We need a soft skin over the root of a prosthetic thumb, to keep drizzle and fingers out of its gears. Origin on the flexion axis, X toward the nose of the gear housing, Y toward the motor, Z along the axis. The thumb's barrel is 19 mm across, centred on Y 9.5, from X −44 to −21. The housing goes on to X 9, up to Y 18.2, with leads on one side out to Z 9.5. Screw heads at X −25.5 must be covered. From below, the part that carries the thumb comes in, inside a thin silicone bellows whose last fold narrows to 25 mm. That fold stays below a plane through X 0.4, Y −3.8 that rises 31° toward the nose and 7° toward the leads' side; past it the bellows laps over your outside and is glued there. The skin has to come off for service and go back on. 200 a year.

It has to stretch over the barrel, take silicone glue and come off unharmed, so it is silicone itself. The wall is 1.5 mm, stiff enough to keep its shape over the housing.

A collar 2 mm long grips the barrel from X −29.5 to −27.5. Its bore is 18.5 mm on 19 mm, a stretch of 2.5%, and it lies beyond the screw heads, so they stay covered. The cuff stands open for another 2 mm and has a rounded edge.

From there the skin swells to 29 mm across, clear of the leads, and closes in a dome at X 13, beyond the nose. The underside is cut on the bellows' plane, and a round opening of 25.6 mm lets the thumb's carrying part in. The collar makes an undercut, so the sleeve is pressed over a lift-out mandrel and peeled off by that mouth. With these two cuts alone, the mouth could tear: the round opening cuts into the wall, which would thin from 1 mm to nothing on the leads' side, from 1.5 mm to nothing on the side away from them, and to 0.3 mm under the nose. So the rim is cut back, by up to 3 mm, to where the wall is at least 0.5 mm thick. It still ends under the bellows.

CAD program (CadQuery, mm):

```python
"""Thumb sleeve. Grips the barrel with a collar behind its open cuff, and covers the thumb's worm housing; the carrier comes in through its side."""

import math
import cadquery as cq

MODULE = 0.5
WHEEL_TEETH = 25
WORM_D = 6.5
CENTRES = (WORM_D + MODULE * WHEEL_TEETH) / 2
ROTATION_AXIS = (35, -15.5, 12.5)
THUMB_TILT = 14
THUMB_SPREAD = 28
FLEXION_AXIS = (-12.5, -20)
BARREL_D = 19
SLEEVE_ROWS = [(-31.5, -3.8, 22.2, -12.5, 12.5, 2.1), (-19, -5.5, 22, -13.3, 13.3, 2.2), (-9, -10.5, 21.7, -14.5, 14.5, 2.3),
               (-1, -9, 21.2, -14.3, 14.3, 2.3), (4, -6, 20.4, -13.2, 13.2, 2.3)]
SLEEVE_DOME, SLEEVE_WALL, SLEEVE_CUFF, SLEEVE_COLLAR, SLEEVE_MOUTH = 9, 1.5, 2, 2, 12.8
BOOT_ROOT = (27.8, -14.5, 15.5)
BOOT_WAY = (-7, -26.5, 3.8)
BOOT_ROWS = [(-13, -11, 11, -11, 11, 2), (-7, -15.8, 16, -16, 16, 2), (-1, -17, 17, -16.3, 17, 2), (6, -16.5, 18, -15.6, 17.3, 2),
             (11, -16, 19.5, -15.8, 17, 2), (16, -15.5, 19.8, -17, 16, 2), (21, -14.6, 17.3, -16.3, 14.5, 2), (27, -13, 13, -13, 13, 2)]
CREASES = [((0.6, 1, 7.6), 13.6), ((0.9, 1.2, 11.6), 13.5), ((1, 0, 15.6), 12.5)]  # the centre and radius of each crease's root
CREASE_TILT = 18
CREASE_ROOM = 1.8
SLEEVE_RIM = [(-13.9, -14), (13.5, -14), (13.5, 4.7), (8.5, 2.5), (2.3, 2.7), (-3.2, -1.1)]  # X and Y, at Z 0, of what is cut off under the mouth's rim
RIM_RISE = 0.21  # the rim lies so much higher for each mm toward the leads' side


def polar(r, angle):
    return r * math.cos(math.radians(angle)), r * math.sin(math.radians(angle))


def section(x, y0, y1, z0, z1, fullness):
    """A closed outline across X, a superellipse."""
    points = []
    for k in range(24):
        c, s = polar(1, 15 * k + 195)
        r = (abs(c) ** fullness + abs(s) ** fullness) ** (-1 / fullness)
        points.append(cq.Vector(x, (y0 + y1 + (y1 - y0) * r * c) / 2, (z0 + z1 + (z1 - z0) * r * s) / 2))
    return cq.Wire.assembleEdges([cq.Edge.makeSpline(points, periodic=True, parameters=list(range(25)))])


def evenly(rows, count):
    """Rows at even steps, on curves through the given ones that never overshoot them."""
    steps = [math.hypot(b[0] - a[0], max(abs(v - u) for u, v in zip(a[1:5], b[1:5]))) for a, b in zip(rows, rows[1:])]
    rates = [[(v - u) / h for u, v in zip(a, b)] for a, b, h in zip(rows, rows[1:], steps)]
    slopes = [rates[0], *([2 * p * q / (p + q) if p * q > 0 else 0 for p, q in zip(a, b)] for a, b in zip(rates, rates[1:])), rates[-1]]
    for i in range(count):
        s, k = i * sum(steps) / (count - 1), 0
        while k < len(steps) - 1 and s > steps[k]:
            s, k = s - steps[k], k + 1
        t, h = s / steps[k], steps[k]
        yield [(1 + 2 * t) * (1 - t) ** 2 * a + t * (1 - t) ** 2 * h * p + t * t * (3 - 2 * t) * b + t * t * (t - 1) * h * q
               for a, b, p, q in zip(rows[k], rows[k + 1], slopes[k], slopes[k + 1])]


def inset(rows, wall):
    """The rows of the face that lies one wall further in."""
    out = []
    for k, row in enumerate(rows):
        a, b = rows[max(k - 1, 0)], rows[min(k + 1, len(rows) - 1)]
        out.append((row[0], *(row[i] + wall * math.hypot(1, (b[i] - a[i]) / (b[0] - a[0])) * (1 if i % 2 else -1) for i in range(1, 5)), row[5]))
    return out


def body(rows, dome, count=24):
    """A smooth solid through the rows; a dome of that depth closes it beyond the last."""
    rows = list(rows)
    x, y0, y1, z0, z1, fullness = rows[-1]
    for angle in range(12, 85, 12):
        wide, high = polar(1, angle)
        dy, dz = (y1 - y0) * (1 - wide) / 2, (z1 - z0) * (1 - wide) / 2
        rows.append((x + dome * high, y0 + dy, y1 - dy, z0 + dz, z1 - dz, fullness))
    return cq.Solid.makeLoft([section(*r) for r in evenly(rows, count)])


def sleeve_body(depth):
    return cq.Workplane(obj=body(inset(SLEEVE_ROWS, depth), SLEEVE_DOME - depth))


BOOT = cq.Location(cq.Plane(BOOT_ROOT, cq.Vector(*BOOT_WAY).cross(cq.Vector(-1, 0, 0)), BOOT_WAY))
CARRIER = cq.Location(ROTATION_AXIS, (1, 0, 0), -THUMB_TILT)
THUMB = CARRIER * cq.Location((*FLEXION_AXIS, 0), (0, 0, 1), 180 - THUMB_SPREAD)
MOUTH = THUMB.inverse * BOOT


def crease_room():
    """All that lies on the palm's side of the sleeve's mouth."""
    crease = MOUTH * cq.Location(CREASES[-1][0], (1, 0, 0), -CREASE_TILT)
    return cq.Workplane(cq.Plane(crease)).workplane(offset=CREASE_ROOM).rect(40, 40).extrude(-10 - CREASE_ROOM)


def rim_room():
    """All that lies under the mouth's rim: there the round opening would leave less than 0.5 mm of wall."""
    outline = cq.Wire.makePolygon([cq.Vector(x, y - 20 * RIM_RISE, -20) for x, y in SLEEVE_RIM], close=True)
    face = cq.Face.makeFromWires(outline)
    return cq.Workplane(obj=cq.Solid.extrudeLinear(face, cq.Vector(0, 40 * RIM_RISE, 40)))


start = SLEEVE_ROWS[0][0] + SLEEVE_CUFF
collar = cq.Workplane("YZ", origin=(start, 0, 0)).rect(140, 140).extrude(SLEEVE_COLLAR)
barrel = cq.Workplane("YZ", origin=(start, CENTRES, 0)).circle(0.975 * BARREL_D / 2).extrude(SLEEVE_COLLAR)
mouth = cq.Workplane(cq.Plane(MOUTH)).circle(SLEEVE_MOUTH).extrude(BOOT_ROWS[-1][0])

result = (
    sleeve_body(0)
    .cut(sleeve_body(SLEEVE_WALL).cut(collar))
    .faces("<X").edges().fillet(SLEEVE_WALL / 3)
    .cut(barrel)
    .cut(mouth)
    .cut(crease_room())
    .cut(rim_room())
)
```
